The face of a toy robot is a dark visor with two eyes and a mouth that fires foam rings.

1. Datum: the head's parting plane and middle. Heights are above the floor.
2. The head's surface lies 53 mm forward at the middle, 48.6 at x 31 and 42.5 at x 45. Its opening, 40 mm forward, is 104 mm wide, from height 284 to 357. The sides converge to a point 40 mm behind the datum at height 316.
3. Ledges take 2.2 mm screws from behind at (0, 345), 36.6 mm forward, and (±16, 288.5), 40.6 forward.
4. Lenses of 22.2 mm sit at x ±22.5, height 330. Their carrier is screwed on (2.6 mm) at x ±5.5, height 333.5, 38.2 mm forward.
5. Rings, 45 x 5 mm, leave along a deck at height 302. The launcher's nose, from 300 to 309.8, ends 45 mm forward and must stay in line with the mouth.
6. An infrared receiver behind the visor must see the remote but not be seen.

100,000 a year.

Smoked polycarbonate answers the last need: it looks black and passes infrared, so the receiver needs no window. It is injection moulded in a polished mould.

The outside follows the head but stands 0.3 mm proud, because a small step all round looks even where a flush joint would show every error. The wall is 2.1 mm. The edge follows the opening's converging sides with about 0.24 mm of gap.

The mouth is 50 x 8 mm, centred at height 304.5. A ring between 302 and 307 passes with about 1.4 mm above and below and 2.4 mm at each side. Behind it two ledges, 40 mm wide, hold the launcher's nose with about 0.2 mm of play above and below, so visor and launcher stay in line.

Eye holes of 22.4 mm fit round the lenses. Five bosses point back: three for the head's ledges, two for the lenses. Their pilots are 1.85 and 2.2 mm, wider than ABS would need, because polycarbonate crazes round a tight screw.

Whatever is thick where it meets the 2.1 mm wall shows as a sink on the polished face; 50 to 60% of the wall, at most about 1.3 mm, is usual. The ledges are 1.1 mm thick there, with 1° of draft a side. With 3° from a 1 mm edge they would be 2.0 to 2.2 mm, and sink beside the mouth.

The bosses' own walls are 1.6 to 1.8 mm, to hold the screws. So a groove 0.6 mm deep and 1 mm wide runs round each foot, and the pilot goes as deep: the boss stands on 1.5 mm of wall. The largest ball that fits inside its foot is then about 1.9 to 2.1 mm, no more than the wall; without the groove it would be 2.4 to 2.5 mm.

The model, in CadQuery:

```python
"""Visor."""

import math
import cadquery as cq

WALL = 1.8
DRAFT = 0.6
HEAD_HALF = ((0, 262.5, 366, -53, 53, 2.8), (10, 262.6, 365.3, -52.6, 52.6, 2.8), (20, 263, 363, -51.4, 51.4, 2.8), (31, 264.3, 358.7, -48.6, 48.6, 2.7), (45, 268, 351, -42.5, 42.5, 2.45), (58, 274.7, 341, -33, 33, 2))
VISOR_HALF = [(0, 349.3), (12.7, 350.9), (27.1, 357.3), (39.3, 353.6), (46.5, 342.5), (50.6, 326.3), (51.8, 312), (49.3, 299), (40.3, 289), (20.5, 285), (0, 283.7)]  # (x, z) at y = -VISOR_Y
VISOR_Y, VISOR_Z, VISOR_PROUD = 40, 316, 0.3  # its edge leans toward the point (0, VISOR_Y, VISOR_Z)
MOUTH_W, MOUTH_H, MOUTH_Z = 50, 8, 304.5
EYE_X, EYE_Z, EYE_D = 22.5, 330, 22
BOSS_D = 5.5
SMALL_BOSS_D = 4.8
PC_PILOT, SMALL_PC_PILOT = 2.2, 1.85  # wider, as polycarbonate crazes
GROOVE, GROOVE_W = 0.6, 1.2  # round each boss's foot, against sinks: its depth, and its width before draft narrows it to 1
DECK_Z, ROOF_Z = (300, 302), (308, 309.8)
CHUTE_END = -45
VISOR_LUGS = [(0, 345, -36.6, 353.2), (-16, 288.5, -40.6, 280), (16, 288.5, -40.6, 280)]  # (x, z, y of the seat, z of the root)
EYE_BAR_Y = (-38.2, -37)
EYE_SCREWS = [(-5.5, 333.5), (5.5, 333.5)]
BOTH = (-1, 1)
ACROSS = cq.Location(cq.Plane((0, 0, 0), (1, 0, 0), (0, -1, 0)))  # rows (x, z0, z1, -y1, -y0), parted front from back


def paired(half):
    """A symmetric outline from its right half."""
    return [*half, *((-u, v) for u, v in half[::-1] if u)]


def peg(root, tip, at, d, draft=DRAFT):
    """A pin, boss or bore toward the front, d across at its root; a negative draft widens it toward its tip."""
    length = root - tip
    cone = cq.Solid.makeCone(d / 2, d / 2 - length * math.tan(math.radians(draft)), length, cq.Vector(at[0], root, at[1]), cq.Vector(0, -1, 0))
    return cq.Workplane(obj=cone)


def inset(outline, by):
    """An outline moved inward."""
    turn = math.copysign(1, sum(a[0] * b[1] - b[0] * a[1] for a, b in zip(outline, [*outline[1:], outline[0]])))
    moved = []
    for k, here in enumerate(outline):
        a = (cq.Vector(*here) - cq.Vector(*outline[k - 1])).normalized()
        b = (cq.Vector(*outline[(k + 1) % len(outline)]) - cq.Vector(*here)).normalized()
        shift = cq.Vector(0, 0, 1).cross(a + b) * (turn * by / max(1 + a.dot(b), 0.3))
        moved.append((here[0] + shift.x, here[1] + shift.y))
    return moved


def section(x, y0, y1, z1, n, mid, slope):
    """The half outline across X at x: y0 to y1 wide at height mid, up to z1. n: 2 an ellipse, 3 full; it leans in from mid by slope."""
    y, half, high = (y0 + y1) / 2, (y1 - y0) / 2, z1 - mid
    lean = min(slope * abs(high), 0.6 * half)
    fine = []
    for k in range(121):
        t = k * math.pi / 120
        r = abs(math.sin(t)) ** (2 / n) if 0 < k < 120 else 0
        fine.append((x, y + (half - lean * r) * math.copysign(abs(math.cos(t)) ** (2 / n), math.cos(t)), mid + high * r))
    run = [0]
    for a, b in zip(fine, fine[1:]):
        run.append(run[-1] + math.dist(a, b))
    points = [cq.Vector(*fine[0])]
    for k in range(1, 10):
        s = run[-1] * k / 10
        i = sum(r <= s for r in run) - 1
        a, b = cq.Vector(*fine[i]), cq.Vector(*fine[i + 1])
        points.append(a + (b - a) * ((s - run[i]) / (run[i + 1] - run[i])))
    points.append(cq.Vector(*fine[-1]))
    ways = [cq.Vector(0, -lean, way * high).normalized() * (run[-1] / 10) for way in (1, -1)]
    curve = cq.Edge.makeSpline(points, tangents=ways, parameters=[float(k) for k in range(11)], scale=False)
    return cq.Wire.assembleEdges([curve, cq.Edge.makeLine(cq.Vector(x, y0, mid), cq.Vector(x, y1, mid))])


def even(rows, count):
    """Rows at even steps, on curves that pass through the given ones and never overshoot them."""
    steps = [math.hypot(b[0] - a[0], max(abs(v - u) for u, v in zip(a[1:5], b[1:5]))) for a, b in zip(rows, rows[1:])]
    rates = [[(v - u) / h for u, v in zip(a, b)] for a, b, h in zip(rows, rows[1:], steps)]
    slopes = [rates[0], *([2 * p * q / (p + q) if p * q > 0 else 0 for p, q in zip(a, b)] for a, b in zip(rates, rates[1:])), rates[-1]]
    out = []
    for i in range(count):
        s, k = i * sum(steps) / (count - 1), 0
        while k < len(steps) - 1 and s > steps[k]:
            s, k = s - steps[k], k + 1
        t, h = s / steps[k], steps[k]
        out.append([(1 + 2 * t) * (1 - t) ** 2 * a + t * (1 - t) ** 2 * h * p + t * t * (3 - 2 * t) * b + t * t * (t - 1) * h * q for a, b, p, q in zip(rows[k], rows[k + 1], slopes[k], slopes[k + 1])])
    return out


def neighbours(rows):
    """The rows before and after each row."""
    return [(rows[max(k - 1, 0)], rows[min(k + 1, len(rows) - 1)]) for k in range(len(rows))]


def boss(tip, root, at, d=BOSS_D, pilot=PC_PILOT):
    """A boss for a tapping screw, cored down to its root."""
    return peg(tip, root, at, d, -DRAFT).cut(peg(tip, root, at, pilot + 0.05, 0.5))


def head_skin(wall, count=13, draft=2.0):
    """The front half of the head, or what lies a wall inside it. It reaches past the parting and past its ends, so that a shell is the one less the other."""
    rows = [*((-x, *rest) for x, *rest in HEAD_HALF[:0:-1]), *HEAD_HALF]
    rows = [(r[0], *(r[i] + wall * math.hypot(1, (b[i] - a[i]) / (b[0] - a[0])) * (1 if i % 2 else -1) for i in range(1, 5)), r[5]) for r, (a, b) in zip(rows, neighbours(rows))]
    past = abs(wall) / 8
    rows[0] = (rows[0][0] - past, *rows[0][1:])
    rows[-1] = (rows[-1][0] + past, *rows[-1][1:])
    rows = even(rows, count)
    steep = [min(math.hypot(1, max(abs(b[1] - a[1]), abs(b[2] - a[2])) / (b[0] - a[0])), 3) for a, b in neighbours(rows)]
    lean = math.tan(math.radians(draft))
    wires = [section(x, y0, y1, z1, n, -past, lean * s).moved(ACROSS) for (x, y0, y1, _, z1, n), s in zip(rows, steep)]
    return cq.Workplane(obj=cq.Solid.makeLoft(wires))


def visor_outline(margin=0):
    outline = inset(paired(VISOR_HALF), -margin)
    ends = []
    for y in (-60, -20):
        size = (VISOR_Y - y) / (2 * VISOR_Y)
        points = [cq.Vector(x * size, y, VISOR_Z + (z - VISOR_Z) * size) for x, z in outline]
        ends.append(cq.Wire.assembleEdges([cq.Edge.makeSpline(points[2:-1]), cq.Edge.makeSpline(points[-2:] + points[:3])]))
    return cq.Workplane(obj=cq.Solid.makeLoft(ends, True))


posts = [boss(seat, -56, (x, z), SMALL_BOSS_D, SMALL_PC_PILOT) for x, z, seat, _ in VISOR_LUGS] + [boss(EYE_BAR_Y[0], -56, at, BOSS_D, PC_PILOT) for at in EYE_SCREWS]
feet = [peg(seat, -56, (x, z), SMALL_BOSS_D + 2 * GROOVE_W) for x, z, seat, _ in VISOR_LUGS] + [peg(EYE_BAR_Y[0], -56, at, BOSS_D + 2 * GROOVE_W) for at in EYE_SCREWS]
groove_skin = head_skin(WALL - GROOVE)
grooves = [foot.intersect(groove_skin) for foot in feet]  # the bosses stand in them, and their pilots go as deep
ledges = [cq.Workplane("ZX", origin=(0, CHUTE_END - 8, z)).rect(1.2, 40).extrude(13, taper=1) for z in (DECK_Z[0] - 0.68, ROOF_Z[1] + 0.68)]  # they hold the chute's nose to the mouth; thin at the wall, against sinks

inside = head_skin(WALL)
for groove in grooves:
    inside = inside.union(groove)
for part in [*posts, *ledges]:
    inside = inside.cut(part)

visor = head_skin(-VISOR_PROUD).intersect(visor_outline(-0.12)).cut(inside)
for side in BOTH:
    visor = visor.cut(peg(-40, -58, (side * EYE_X, EYE_Z), EYE_D + 0.4))
mouth = cq.Workplane("XZ", origin=(0, -40, MOUTH_Z)).rect(MOUTH_W, MOUTH_H).extrude(18, taper=DRAFT)
visor = visor.cut(mouth)

result = visor
```
